This upright shaft turns a robot's screen; 60 a year. From its lower end it carries a gear of 25 mm bore (0 to 17 mm, M4 set screw at 10), two 6805 bearings pressed on by their 25 mm inner rings (17 to 24 and 62 to 69), an encoder ring of 28.54 mm bore (72 to 78), and two steel ears, 36 mm wide, which stand at 101 mm with inner faces 18 mm from the axis, each held by two M4 screws at 112 mm, 12 mm to either side. A 5 mm stop pin hangs down at 22.5 mm radius, a cable with a 12.4 × 6.5 mm plug passes through the middle, and a fixed sleeve of 57 mm bore surrounds the shaft at 95 mm. The gear gives up to 2.5 N m, and the screen may be pushed with 100 N, 213 mm above the lower end.

An 18 mm bore passes the plug easily and leaves a 3.5 mm wall inside the bearings. The push makes 100 N × 147.5 mm = 14.8 N m at the upper bearing, only 14 MPa in the thinnest tube section, so aluminium will do. The shaft is turned from bar, then milled.

The diameters step so that encoder ring, bearings and gear go on from below. The gear's seat is 24.96 mm, the lower bearing's 25.005 mm and the upper one's 25.01 mm, with a 24.6 mm relief between. The upper ring, with a bore of 24.99 to 25 mm, is 0.005 to 0.015 mm tight on the lower seat, so it must be pressed over this too, with a tube on the inner ring, but less hard than onto its own. A 28.5 mm shoulder stops it and also carries the encoder ring.

The head is 54 mm across, 1.5 mm a side inside the sleeve. Flats 36 mm apart, with ledges at 101 mm, seat the ears so that the screws don't carry the weight. The stop pin is pressed into a hole through the head.

A milled flat under the gear's set screw gives positive drive.

The model, in OpenSCAD:

```openscad
// Pan shaft. From its lower end; the cable runs up its bore.

$fn = 192;
eps = 0.01;

PITCH = 0.7;  // M4
CORE = 3.3;
LEAD_IN = 0.5;  // chamfers
PRESS = 0.02;  // how much a seat is under its pin or ring
PLAY = 0.04;  // how much a shaft is under its bore
JOURNAL = 0.01;  // how much a shaft is over its ball bearing, m5
CHEEK_TOP = 1176;
HOUSING_H = 71;
GEAR_ROOM = [44, 19];
MOTOR_PLATE_T = 3;
HOUSING_Z = CHEEK_TOP + MOTOR_PLATE_T;
HOUSING_TOP = HOUSING_Z + HOUSING_H;
BEARING = [25, 37, 7];  // 6805; the inner rings are pressed on, with a spacer between them, and the outer rings slip in
RELIEF = 24.6;
GEAR_Z = 1181;
GEAR_SCREW_Z = 1191;
SHAFT_BORE = 18;
SHAFT_SHOULDER = 28.5;
SHAFT_HEAD = 54;
SHAFT_FLAT = 11.7;
SHAFT_HEAD_Z = 1264;
LEDGE_Z = 1282;
SHAFT_TOP = 1306;
EAR_SCREW = [12, 1293];
STOP_PIN_R = 22.5;
STOP_PIN_D = 5;
EAR_Y = 18;
EAR_THREAD = 9;

GEAR_H = HOUSING_Z + GEAR_ROOM[1] - GEAR_Z;
SPACER_L = HOUSING_H - GEAR_ROOM[1] - 2 * BEARING[2];
start = GEAR_H + BEARING[2] + 2.5;  // of the relief
end = GEAR_H + BEARING[2] + SPACER_L - 2.5;

r = (BEARING[0] + JOURNAL) / 2;
slip = (BEARING[0] - PLAY) / 2;
bore = SHAFT_BORE / 2;
head = SHAFT_HEAD / 2;
c = LEAD_IN;
shoulder = HOUSING_TOP - GEAR_Z;
under = SHAFT_HEAD_Z - GEAR_Z;
ledge = LEDGE_Z - GEAR_Z;
top = SHAFT_TOP - GEAR_Z;
low = (BEARING[0] + JOURNAL / 2) / 2;  // the lower seat is k5, so that the upper ring passes it

// A box between three pairs of limits.
module block(x, y, z) {
    translate([x[0], y[0], z[0]])
        cube([x[1] - x[0], y[1] - y[0], z[1] - z[0]]);
}

// A blind M4 tapped hole from z = 0 downward, drilled three pitches deeper.
module tapped_m4(deep) {
    drilled = deep + 3 * PITCH;
    rotate_extrude()
        polygon([
            [0, eps], [2, eps], [2, -deep], [CORE / 2, -deep],
            [CORE / 2, -drilled], [0, -drilled - CORE / 2 * tan(20)]
        ]);
}

module turned_shaft() {
    rotate_extrude()
        polygon([
            [bore + c, 0], [slip - c, 0], [slip, c],
            [slip, GEAR_H - 1], [low, GEAR_H - 0.8],
            [low, start - 1], [RELIEF / 2, start],
            [RELIEF / 2, end], [r, end + 1], [r, shoulder],
            [SHAFT_SHOULDER / 2, shoulder], [SHAFT_SHOULDER / 2, under],
            [head, under], [head, top],
            [bore + c, top], [bore, top - c], [bore, c]
        ]);
}

difference() {
    turned_shaft();

    // flats and ledges for the ears
    for (s = [1, -1])
        block([-head - 1, head + 1],
              s > 0 ? [EAR_Y, head + 1] : [-head - 1, -EAR_Y],
              [ledge, top + 1]);
    for (a = [1, -1], s = [1, -1])
        translate([a * EAR_SCREW[0], s * EAR_Y, EAR_SCREW[1] - GEAR_Z])
            rotate([-90 * s, 0, 0])
                tapped_m4(EAR_THREAD);

    // stop pin
    translate([0, STOP_PIN_R, under - eps])
        cylinder(d = STOP_PIN_D - PRESS, h = ledge - under + 2 * eps);

    // seat of the set screw
    block([-head, -SHAFT_FLAT], [-head, head],
          [GEAR_SCREW_Z - GEAR_Z - 3, GEAR_SCREW_Z - GEAR_Z + 3]);
}
```
